- Base of a 70 kg indoor robot with 3 kg aboard; 500 a year.
- Datum: midpoint of the wheel axis, y toward the screen, mm. Underside at axis height.
- Casters, M8 stems 15 long: (±165, −158/196).
- Suspension rods, M6 screws: (±170, ±48).
- Tyres: Ø140, from x ±190 outward. Axle carriers, 40 wide, and cables reach in to ±124; all move 10 up and down.
- Tower feet, 4 thick, M8x12 bolts: (±208, −195/−105/105/180); 6 mm dowels (±208, 142).
- M4: belly pan (±90, ±165), deck (±100, −97.5/−196.5), battery tray (±80, −40/70), motor driver (±70, 135/195), converter (113, 119/207).
- M6 clamp pillars: (±128, 50).
- Scanner: three M3 on Ø56 round (0, −196), one toward +y; Ø25 cable duct (−11, −122).
- Drop sensors: M3 at (212/−200, 207), Ø8 plugs at (200/−212, 207).
- Worst case: all weight on the casters.

Everything bolts to one level, so a flat plate does the job without welding. I laser cut it from S235, then drill, tap and ream the small holes in one jig and powder coat it.

The threads set the thickness. At 8 mm, an M8 caster stem has one diameter of engagement, and a 12 mm foot bolt through a 4 mm foot uses the full plate.

The plate is 462 x 448 mm. Each side is notched 8 mm clear of the tyre at both ends and 4 mm at its inner face. A narrower notch runs in to x = 118 for carrier and cable. That leaves a waist of 236 mm. If the whole 716 N stood in the middle of the 394 mm between caster contacts, the moment would be 71 N m and the stress 28 MPa.

The rod holes are 6.4 mm for M6, so the rods can settle in their bushes before they are tightened. The plate weighs about 11.5 kg, which is welcome this low.

The part in build123d (millimetres):

```python
"""Chassis."""

import math
from build123d import *

CASTER_X = 165
CASTER_Y = (-158, 196)
CASTER_STEM = (8, 15)  # M8 x 15
SCANNER_Y = -196
SCANNER_PCD = 56
DROP_X = 206  # outboard of the casters
DROP_Y = (-214, 207)  # under the belly pan at the tail, under the chassis at the nose
DROP_PINS = 6  # screw and plug, from the sensor's middle
GUIDE_X = 170
ROD = (12, 92, 96)  # diameter, length, pitch
ROD_THREAD = (6, 15)  # in each end: size, depth
CHASSIS_T = 8
CHASSIS_Y = (-230, 218)
WHEEL_NOTCH = (186, 78)
AXLE_NOTCH = (118, 28, 32)  # for the carrier's lobe and the motor's cable: to x, half width there and at the tyre
FOOT_BOLT_X = 208
FOOT_BOLT_Y = (-195, -105, 105, 180)
DOWEL_Y = 142
BELLY_POSTS = (180, 330)
BATTERY_Y = 15
CRADLE_SCREWS = (160, 110)
CLAMP_Y = 50
CLAMP_BOLTS = 256
DECK_Y = -147
DECK_POSTS = (200, 99)
DUCT_AT = (-11, -122)  # for the scanner's cable
DUCT = (25, 21)
DRIVER_Y = 165
DRIVER_HOLES = (140, 60)
CONVERTER_AT = (113, 163)
CONVERTER_HOLES = 88
FRAME_X = 231


def sin(degrees):
    return math.sin(math.radians(degrees))


def cos(degrees):
    return math.cos(math.radians(degrees))


def spot(place, *point):
    return (place * Pos(*point)).position


SIDES = (-1, 1)


def outline(corners, inset=0):
    """A face through corners (x, y, radius), counter-clockwise, drawn in by inset all round."""
    points = [Vector(c[0], c[1]) for c in corners]
    arcs = []
    for k, corner in enumerate(corners):
        a = (points[k] - points[k - 1]).normalized()
        b = (points[(k + 1) % len(points)] - points[k]).normalized()
        turn = math.atan2(a.cross(b).Z, a.dot(b))
        left = Vector(-a.Y - b.Y, a.X + b.X).normalized()
        point = points[k] + left * (inset / math.cos(turn / 2))
        radius = max(corner[2] - inset * math.copysign(1, turn), 0.5) if corner[2:] and corner[2] else 0
        run = radius * math.tan(abs(turn) / 2)
        crest = point + left * math.copysign(radius / math.cos(turn / 2) - radius, turn)
        arcs.append((point - a * run, crest, point + b * run))
    edges = []
    for (start, crest, end), following in zip(arcs, arcs[1:] + arcs[:1]):
        if (end - start).length > 1e-6:
            edges.append(Edge.make_three_point_arc(start, crest, end))
        edges.append(Edge.make_line(end, following[0]))
    return Face(Wire(edges))


def grid(dx, dy, x=0, y=0):
    return [(x + sx * dx / 2, y + sy * dy / 2) for sx in SIDES for sy in SIDES]


FOOT_BOLTS = [(side * FOOT_BOLT_X, y) for side in SIDES for y in FOOT_BOLT_Y]
DOWELS = [(side * FOOT_BOLT_X, DOWEL_Y) for side in SIDES]
CASTERS = [(side * CASTER_X, y) for side in SIDES for y in CASTER_Y]
TAIL_DROPS = [Pos(side * DROP_X, DROP_Y[0]) for side in SIDES]
NOSE_DROPS = [Pos(side * DROP_X, DROP_Y[1]) * Rot(0, 0, 180) for side in SIDES]
TAIL_DROP_SCREWS, TAIL_DROP_PLUGS, NOSE_DROP_SCREWS, NOSE_DROP_PLUGS = (
    [tuple(spot(place, k * DROP_PINS, 0, 0))[:2] for place in places] for places in (TAIL_DROPS, NOSE_DROPS) for k in SIDES)
RODS = grid(2 * GUIDE_X, ROD[2])
ROD_HOLE = ROD_THREAD[0] + 0.4  # the rods find their place in the bushes before their screws are tightened
SCANNER_SCREWS = [(SCANNER_PCD / 2 * sin(turn), SCANNER_Y + SCANNER_PCD / 2 * cos(turn)) for turn in (0, 120, 240)]
CLAMP_PLACES = [(side * CLAMP_BOLTS / 2, CLAMP_Y) for side in SIDES]
DRIVER_SCREWS = grid(*DRIVER_HOLES, 0, DRIVER_Y)
CONVERTER_SCREWS = [(CONVERTER_AT[0], CONVERTER_AT[1] + k * CONVERTER_HOLES / 2) for k in SIDES]

(x, y), (inner, narrow, wide) = WHEEL_NOTCH, AXLE_NOTCH
notch = [(inner, narrow, 10), (x, wide, 4), (x, y, 8), (FRAME_X, y, 4)]
right = [(FRAME_X, CHASSIS_Y[0], 12), *[(cx, -cy, r) for cx, cy, r in reversed(notch)], *notch, (FRAME_X, CHASSIS_Y[1], 12)]
with BuildPart() as chassis:
    with BuildSketch():
        add(outline(right + [(-cx, cy, r) for cx, cy, r in reversed(right)]))
        for places, d in ((CASTERS, CASTER_STEM[0]), (RODS, ROD_HOLE),
                          (SCANNER_SCREWS + NOSE_DROP_SCREWS, 3.4), (NOSE_DROP_PLUGS, 8.4), (FOOT_BOLTS, 8), (DOWELS, 6), (CLAMP_PLACES, 6),
                          (grid(*BELLY_POSTS) + grid(*DECK_POSTS, 0, DECK_Y) + grid(*CRADLE_SCREWS, 0, BATTERY_Y) + DRIVER_SCREWS + CONVERTER_SCREWS, 4)):
            with Locations(*places):
                Circle(d / 2, mode=Mode.SUBTRACT)
        with Locations(DUCT_AT):
            Circle(DUCT[0] / 2 + 1, mode=Mode.SUBTRACT)
    extrude(amount=CHASSIS_T)

result = chassis.part
```
